Under every rotor of a toy drone shines a lamp. The part wanted here is its window, which also carries the lamp's round circuit board. Heights are z above the belly plane, centred on the rotor axis.

- The pod's underside is at z 4.8, 21.4 mm across inside an edge rounded by 1 mm, with a 17 mm hole.
- Beside the hole are two passages, 2.6 mm wide, that reach out to y ±9.95. Each leads up to a ledge whose top is at z 11.8.
- The board is 14.6 mm across and 0.6 mm thick. Its upper face must lie at z 7.7, where it catches the rotor shaft, which hangs 0.3 mm above, when the propeller is off.
- A gear on that shaft, 16.5 mm across, turns at z 8.9 to 10.9.
- Two screws with 2.7 mm heads sit in the pod at (−8.2, ±7.9) and must stay within a screwdriver's reach.
- The window is pushed in from below without tools and spreads the light.
- Need: 400,000 a year.

Light, snap-in fitting and knocks on landing point to frosted polycarbonate, injection moulded. The window is a disc 22 mm across with a 1 mm floor and a rounded lower edge, and it lies against the pod's underside.

Four pads rise from the floor. Outside they are 16.9 mm across and centre the lens in the 17 mm hole. Inside, a step at z 7.1 takes the board, so its upper face comes to 7.7. Glue holds it there.

Two hooks, 2.4 mm wide and 1.15 mm thick, pass up to the ledges and catch with 0.5 mm barbs. They clear the gear by 0.5 mm. The barbs sit 0.15 mm above the ledges, so the window can hang that much lower; the board's upper face then lies at 7.55 and still catches the shaft, after 0.45 mm instead of 0.3. About 7.2 mm of them stands free of the rim, so snapping in strains them by 1.5 × 1.15 × 0.5 / 7.2² = 1.7 %, which polycarbonate stands once. They are freed from inside the pod, once it is open. A slide on each side of the mould forms the back of a hook. Two notches in the disc's rim let a driver reach the screws.

The part in build123d (millimetres):

```python
"""Pod lens."""

import math
from functools import cache
from build123d import *

WALL = 1.0
DRAFT = 1.0
RIB_DRAFT = 0.6
BOSS_DRAFT = 0.75
SHORT_DRAFT = 3
LEAD_IN = 0.4  # chamfers that lead a part in
BODY_SCREW, ARM_SCREW = 1.7, 1.4  # thread-forming
HEAD = {BODY_SCREW: (3.2, 1.4), ARM_SCREW: (2.7, 1.15)}  # across, high
LAMP_THICK = 0.6
END_PLAY = 0.1
BEAM_TOP = 23.5
POD_R = 11.8
CUP_LOW = 4.8
LEG_AT = (-8.2, 7.9)
LENS_D, LENS_LOW, LENS_EDGE, LENS_SPIGOT, LENS_PAD, LAMP_D = 22, 3.2, 0.8, 17, (36, 54), 14.6
LENS_HOOK_Y, LENS_HOOK_WIDTH, LENS_BARB, LENS_CATCH_Z = (8.75, 9.9), 2.4, 0.5, 11.8
GEAR_Z = 8.5
SHAFT_HEAD = (2.4, 0.5)
DROP = 0.3  # what the shaft without its propeller can sink until it rests on the board
LAMP_TOP = GEAR_Z - SHAFT_HEAD[1] - DROP


def polar(r, angle, about=(0, 0)):
    return about[0] + r * math.cos(math.radians(angle)), about[1] + r * math.sin(math.radians(angle))


def drafted(sketch, z0, z1, angle=DRAFT):
    """The sketch at z0, drawn to z1 and narrowing on the way."""
    solids, neutral = [], Plane((0, 0, z0), z_dir=(0, 0, z1 - z0))
    for face in sketch.faces():
        solid = Solid.extrude(Pos(0, 0, z0) * face, (0, 0, z1 - z0))
        solids.append(solid.draft([f for f in solid.faces() if abs(f.normal_at().Z) < 0.5], neutral, angle) if angle else solid)
    return solids[0] if len(solids) == 1 else Compound(solids)


def post(d, z0, z1, at=(0, 0), angle=BOSS_DRAFT):
    """A boss or a cored hole, d across at z0."""
    plane, high = Plane((*at, z0), x_dir=(1, 0, 0), z_dir=(0, 0, z1 - z0)), abs(z1 - z0)
    return Solid.make_cone(d / 2, d / 2 - high * math.tan(math.radians(angle)), high, plane) if angle else Solid.make_cylinder(d / 2, high, plane)


def hole(d, z0, z1, at=(0, 0)):
    return post(d, z0, z1, at, 0)


def opening(d, z0, z1, at=(0, 0)):
    """A hole through a wall, d across at z0, that widens toward the half that forms it."""
    return post(d, z0, z1, at, -SHORT_DRAFT)


def lead_in(d, z, way, at=(0, 0), size=LEAD_IN):
    """The chamfer in the mouth of a bore that runs from z up (1) or down (-1)."""
    return Solid.make_cone(d / 2 + size, d / 2 - 0.1, size + 0.1, Plane((*at, z), x_dir=(1, 0, 0), z_dir=(0, 0, way)))


def along_x(outline, x0, x1):
    """A prism on an outline in (y, z)."""
    return Solid.extrude(Plane.YZ.offset(x0) * polygon(*outline), (x1 - x0, 0, 0))


def polygon(*points):
    return Face(Wire.make_polygon(points))


def rib(x, y, z0, z1, angle=RIB_DRAFT):
    """A rib or a cored pocket that spans x and y at z0."""
    return drafted(polygon((x[0], y[0]), (x[1], y[0]), (x[1], y[1]), (x[0], y[1])), z0, z1, angle)


def span(middle, length):
    return middle - length / 2, middle + length / 2


def both_sides(shape, plane=Plane.YZ):
    return [shape, shape.mirror(plane)]


def sector(radii, angles):
    inner, outer = ([polar(r, a) for a in (angles[0], sum(angles) / 2, angles[1])] for r in radii)
    return Face(Wire([Edge.make_three_point_arc(*outer), Edge.make_line(outer[2], inner[2]),
                      Edge.make_three_point_arc(*inner[::-1]), Edge.make_line(inner[0], outer[0])]))


def lens_notches():
    return [opening(HEAD[ARM_SCREW][0] + 0.6, LENS_LOW - 0.1, CUP_LOW + 0.1, (LEG_AT[0], way * LEG_AT[1])) for way in (-1, 1)]


@cache
def make_pod_lens():
    """The lamp's window. Four pads centre it in the pod and carry the lamp board, on which the rotor shaft rests while its propeller is off."""
    (inner, outer), ledge, floor = LENS_HOOK_Y, LENS_CATCH_Z + 0.15, LENS_LOW + WALL
    hook = [(inner, floor - 0.3), (outer, floor - 0.3), (outer, ledge), (outer + LENS_BARB, ledge), (outer + LENS_BARB, ledge + 0.4), (outer - 0.1, ledge + 1.5), (inner + 0.1, ledge + 1.5)]
    pad = drafted(sector((LAMP_D / 2 - 0.7, (LENS_SPIGOT - END_PLAY) / 2), LENS_PAD), floor - 0.3, LAMP_TOP)
    with BuildPart() as p:
        with BuildSketch(Plane.XZ) as section:
            Polygon((0, LENS_LOW), (LENS_D / 2 + 0.04, LENS_LOW), (LENS_D / 2 - 0.04, CUP_LOW), (outer - 0.1, CUP_LOW), (outer - 0.5, floor), (0, floor), align=None)
            fillet(section.vertices().sort_by(Axis.X)[-1], LENS_EDGE)
        revolve(axis=Axis.Z)
        # Pads, two hooks that are freed from inside the open pod, and notches that let a driver reach the pod's screws
        add([Rot(0, 0, turn) * pad for turn in range(0, 360, 90)])
        add([hole(LAMP_D + 0.1, LAMP_TOP - LAMP_THICK, LAMP_TOP), lead_in(LAMP_D + 0.1, LAMP_TOP, -1, size=0.3)], mode=Mode.SUBTRACT)
        add(both_sides(along_x(hook, *span(0, 2 * LENS_HOOK_WIDTH)) & rib(span(0, LENS_HOOK_WIDTH), (0, POD_R), LENS_LOW, BEAM_TOP), Plane.XZ))
        add(lens_notches(), mode=Mode.SUBTRACT)
    return p.part


result = make_pod_lens()
```
